The hand of a toy robot is a lit dome at the end of a hollow forearm, which is split lengthwise. Design the rear half. Distances run down the forearm's axis from shoulder height.

- Upper arm: a tube 20.2 mm across, ending at 31 mm, with a 7.4 mm cross hole at 25.4 mm. The forearm must neither slide off nor turn on it.
- Lamp board: 32 mm round with flats 30 mm apart, from 55.1 to 56.1 mm. It must not turn.
- Dome: flange 35.2 mm across, from 56.1 to 57.2 mm. Below it, the faceted body is 34.1 mm over its corners.
- Front half: seam 23.6 mm across at the top (20.5 mm), 27 mm over a 3.4 mm ball stud at each side (24 mm), 37.6 mm over an 11 mm disc at each side (45 mm) and 37.4 mm at the lower rim (58.6 mm). Its bosses, 4.8 mm across with 1.8 mm holes, stand at 25.4 and 41 mm and end 0 and 3.8 mm ahead of the seam.
- Screws: tapping, 2.3 x 8 mm, with heads 4.4 mm across.
- A child sets the arm with about 3 N at the hand.
- Black; 400,000 a year.

Everything in this hand can be trapped between two halves, so the rear half needs seats and two screws, and no glue. I mould it in black ABS with a 1.6 mm wall, which thins to 1 mm round the dome's flange. It opens flat on the seam.

The cuff's 20.4 mm bore fits round the upper arm. The upper screw tube, 7 mm across, passes through the arm's 7.4 mm hole. That one tube takes the screw and keys the forearm against sliding and turning.

Both tubes take the front half's bosses 1.2 mm deep, which lines up the seam. The screw heads lie in 4.8 mm counterbores at the back.

At the wrist a stepped groove holds the board and then the dome's flange, with 0.2 mm of play on the diameter. The groove has flats for the board. Below it, a lip of 34.2 mm bore overlaps the flange by 0.5 mm all round and keeps the dome in.

The model, in CadQuery:

```python
"""Forearm rear.

The origin lies on the forearm's axis at shoulder height. y points up, so distances down the forearm are negative; the seam is on z = 0, and z points to the rear.
"""

import math
import cadquery as cq

WALL = 1.6
DRAFT, RIB_DRAFT = 1.0, 0.6
PLAY = 0.2
CLEARANCE_HOLE = 2.5
BOSS_D, TUBE_D, COUNTERBORE, NEST = 4.8, 7, 4.8, 1.2
CUFF_TOP, CUFF_END, CUFF_R = 20.5, 28, 11.8
FOREARM_BELLY, FOREARM_R, WRIST_R = 44, 15.7, 15.4
RIM_TOP, RIM_END, RIM_R = 53.6, 58.6, 18.7
LAMP_BOARD_AT, LAMP_BOARD_D, LAMP_BOARD_FLATS, LAMP_BOARD_THICK = 55.1, 32, 30, 1.0
DOME_FLANGE_R = 17.6
DOME_FLANGE = 1.1
STUD_AT, STUD_D, DISC_AT, DISC_D, DISC_OUT = 24, 3.4, 45, 11, 18.4
SHIELD, SHIELD_EDGE = 0.5, [(-10.4, -54), (10.4, -54), (11.4, -42), (9, -38), (8.2, -30), (-8.2, -30), (-9, -38), (-11.4, -42)]
DISC_STEP, DISC_FACE_D = 0.4, 8
FOREARM_SCREWS = [(0, -25.4, 1.2), (0, -41, 5)]


def tan(degrees):
    return math.tan(math.radians(degrees))


def box_edge(x0, x1, y0, y1):
    return [(x0, y0), (x1, y0), (x1, y1), (x0, y1)]


def outline(points, grow=0.0):
    """The corners of a counterclockwise polygon, moved out by grow."""
    spots = []
    for k, point in enumerate(points):
        here = cq.Vector(point)
        come = (here - cq.Vector(points[k - 1])).normalized()
        go = (cq.Vector(points[(k + 1) % len(points)]) - here).normalized()
        spot = here + (come + go).cross(cq.Vector(0, 0, 1)) * (grow / (1 + come.dot(go)))
        spots.append((spot.x, spot.y))
    return spots


def prism(points, z0, z1, at, draft=DRAFT):
    """The outline drawn from z0 up to z1. It has its size at the level "at", and narrows upward by draft."""
    return (
        cq.Workplane("XY", origin=(0, 0, z0))
        .polyline(outline(points, (at - z0) * tan(draft))).close()
        .workplane(offset=z1 - z0)
        .polyline(outline(points, (at - z1) * tan(draft))).close()
        .loft(ruled=True)
    )


def post(x, y, d, z0, z1, draft):
    """A round post or hole with diameter d at z0, which narrows toward z1 by draft."""
    length = z1 - z0
    cone = cq.Solid.makeCone(d / 2, d / 2 - length * tan(draft), length, cq.Vector(x, y, z0), cq.Vector(0, 0, 1))
    return cq.Workplane(obj=cone)


def mouth(x, y, d, z, lead):
    """The lead-in of a hole of diameter d, which opens at z and runs up."""
    return post(x, y, d + 2 * lead + 0.2, z - 0.1, z + lead + 0.2, 45)


def behind():
    """All on the core's side of a flat parting."""
    return cq.Workplane("XY", origin=(-150, -150, -80)).box(300, 430, 80, centered=False)


def screw_seat(meet):
    """The level of the screw's head in the half that has the tube."""
    return NEST + WALL - meet


def screw_hole(x, y, meet):
    """Counterbore, clearance hole and the nest for the boss."""
    return (
        cq.Workplane("XY", origin=(x, y, -meet)).circle(CLEARANCE_HOLE / 2).extrude(10)
        .union(post(x, y, COUNTERBORE, screw_seat(meet), 50, -RIB_DRAFT))
        .union(post(x, y, BOSS_D + PLAY, -meet, NEST - meet, DRAFT))
        .union(mouth(x, y, BOSS_D + PLAY, -meet, 0.3))
    )


MID = -WALL / 2


def forearm(grow=0.0):
    """Cuff, bell and rim, turned about the forearm's axis. Its room runs out at both ends."""
    if grow:
        rim = [(-WRIST_R - grow, -RIM_END + grow)]
    else:
        rim = [(-RIM_R + 0.4, -RIM_TOP - 1), (-RIM_R, -RIM_TOP - 1.5), (-RIM_R, -RIM_END)]
    return (
        cq.Workplane("ZY")
        .moveTo(-CUFF_R - grow, -CUFF_END + grow / 3)
        .threePointArc((-FOREARM_R - grow, -FOREARM_BELLY), (-WRIST_R - grow, -RIM_TOP))
        .polyline([*rim, (0, -RIM_END + grow), (0, -CUFF_TOP - grow), (-CUFF_R - grow, -CUFF_TOP - grow)], includeCurrent=True)
        .close()
        .revolve(360, (0, 0, 0), (0, 1, 0))
    )


def wrist_grooves():
    """Seats for the lamp board with its flats and for the dome's flange, and the lip that keeps both in."""
    board_end = LAMP_BOARD_AT + LAMP_BOARD_THICK
    steps = [
        (LAMP_BOARD_D + PLAY, LAMP_BOARD_AT, board_end),
        (2 * DOME_FLANGE_R + PLAY, board_end, board_end + DOME_FLANGE + 0.05),
        (2 * DOME_FLANGE_R - 1, board_end + 0.5, RIM_END + 2),
        (2 * RIM_R + 4, RIM_END, RIM_END + 3),
    ]
    flats = [(LAMP_BOARD_FLATS + PLAY) / 2, 22, 22, 22]
    return [
        cq.Workplane("XZ", origin=(0, -50, 0)).circle(d / 2).extrude(15)
        .intersect(prism(box_edge(-flat, flat, -end, -top), -1, 22, RIM_R + 1, RIB_DRAFT))
        for (d, top, end), flat in zip(steps, flats)
    ]


def side_discs(grow=0.0):
    """The two slightly crowned discs at the wrist, each with a raised face."""
    if grow:
        face = [(DISC_OUT + grow, 0)]
    else:
        face = [(DISC_OUT + DISC_STEP, 0), (DISC_OUT + DISC_STEP - 0.2, DISC_FACE_D / 2 - 0.2), (DISC_OUT - 0.24, DISC_FACE_D / 2)]
    return (
        cq.Workplane(cq.Plane((0, -DISC_AT, 0), (1, 0, 0), (0, 1, 0)))
        .polyline([(10, 0), *face, (DISC_OUT + grow - 0.3, DISC_D / 2 + grow - 0.6), (DISC_OUT + grow - 0.9, DISC_D / 2 + grow), (10, DISC_D / 2 + grow)])
        .close()
        .revolve(360, (0, 0, 0), (1, 0, 0))
        .mirror("YZ", union=True)
    )


def forearm_shell():
    studs = cq.Workplane("XZ", origin=(0, -STUD_AT, 0)).pushPoints([(CUFF_R, 0), (-CUFF_R, 0)]).sphere(STUD_D / 2)
    shield = forearm(SHIELD).intersect(prism(SHIELD_EDGE, 0, 20, 10))
    shell = forearm().union(side_discs()).union(studs).union(shield)
    shell = shell.cut(forearm(-WALL)).cut(side_discs(-WALL))
    for groove in wrist_grooves():
        shell = shell.cut(groove)
    return shell.cut(behind())


part = forearm_shell()
for x, y, meet in FOREARM_SCREWS:
    part = part.union(post(x, y, TUBE_D, -meet, 50, -RIB_DRAFT).intersect(forearm(MID)))
for x, y, meet in FOREARM_SCREWS:
    part = part.cut(screw_hole(x, y, meet))

result = part
```
